- A drone lands on four of these, each with a rubber buffer. For work, the buffers come off and a payload frame is screwed on instead.
- Datum: underside of the battery tray, z = 0, downward positive.
- Above: an M5 stud reaches 9 mm below the tray. The foot must clamp the tray and stay tight when buffer or payload is changed.
- A plastic cover with a 23 mm hole lies 8 mm down. The foot's end must stand at least 10 mm below it.
- Buffer: M6 stud, 9 mm long. Payload frame: M6 screw, and a socket that locates on a 22 mm round outside.
- Loads: 650 N push on landing; 100 N pull from the payload.
- Stones, wet ground.
- 80 a year.

The payload's socket sets the outside at 22 mm, so the foot is turned from 6061 bar and anodised against wet ground.

Its length comes from two threads end to end: M6, 12 mm deep from below, and M5 through the remaining 10 mm. That makes 22 mm, and leaves 14 mm standing below the cover.

Both threads are right-handed, so unscrewing a buffer or a payload screw also turns the foot loose on its M5 stud, and with the cover on no spanner reaches the foot to hold it. The M5 joint that holds the tray must therefore be the tighter one: its stud is set in high-strength threadlocker and the foot tightened to 4 N m, while the payload's M6 screws get 2 N m at most. That still clamps the payload with about 1.7 kN a foot (2 N m / (0.2 x 6 mm)), against a pull of 100 N. To tighten the M5 joint I drill two opposite 4 mm holes for a pin spanner, 4 mm below the tray. They lie above the cover's floor, so the locating surface outside stays whole.

Both ends have 0.5 mm chamfers, so the socket slides on. The landing load is only about 2 MPa on the foot's face.

The model, in build123d:

```python
"""Foot. Clamps the tray on its stud for good. Its lower end, clear of the cover, is the payload's face: M6, with the outside as pilot.
Here z = 0 is that lower end and z points up, so the tray's underside is at z = 22. TRAY_Z and TIP_T are heights above the ground."""

from build123d import *

LEAD_IN = 0.5
FOOT_D = 22
TIP_T = 22
FOOT_THREAD_L = 12
PIN_SPANNER_D = 4
PIN_SPANNER_DEPTH = 4
TRAY_Z = 44
UP = (Align.CENTER, Align.CENTER, Align.MIN)
FOOT_L = TRAY_Z - TIP_T

with BuildPart() as foot:
    Cylinder(FOOT_D / 2, FOOT_L, align=UP)
    chamfer(foot.edges().filter_by(GeomType.CIRCLE), LEAD_IN)
    Hole(5 / 2)
    Cylinder(6 / 2, FOOT_THREAD_L, align=UP, mode=Mode.SUBTRACT)
    # for a pin spanner, inside the cover
    with PolarLocations(FOOT_D / 2, 2), Locations(Pos(0, 0, FOOT_L - PIN_SPANNER_D) * Rot(0, 90, 0)):
        Hole(PIN_SPANNER_D / 2, PIN_SPANNER_DEPTH)

result = foot.part
```
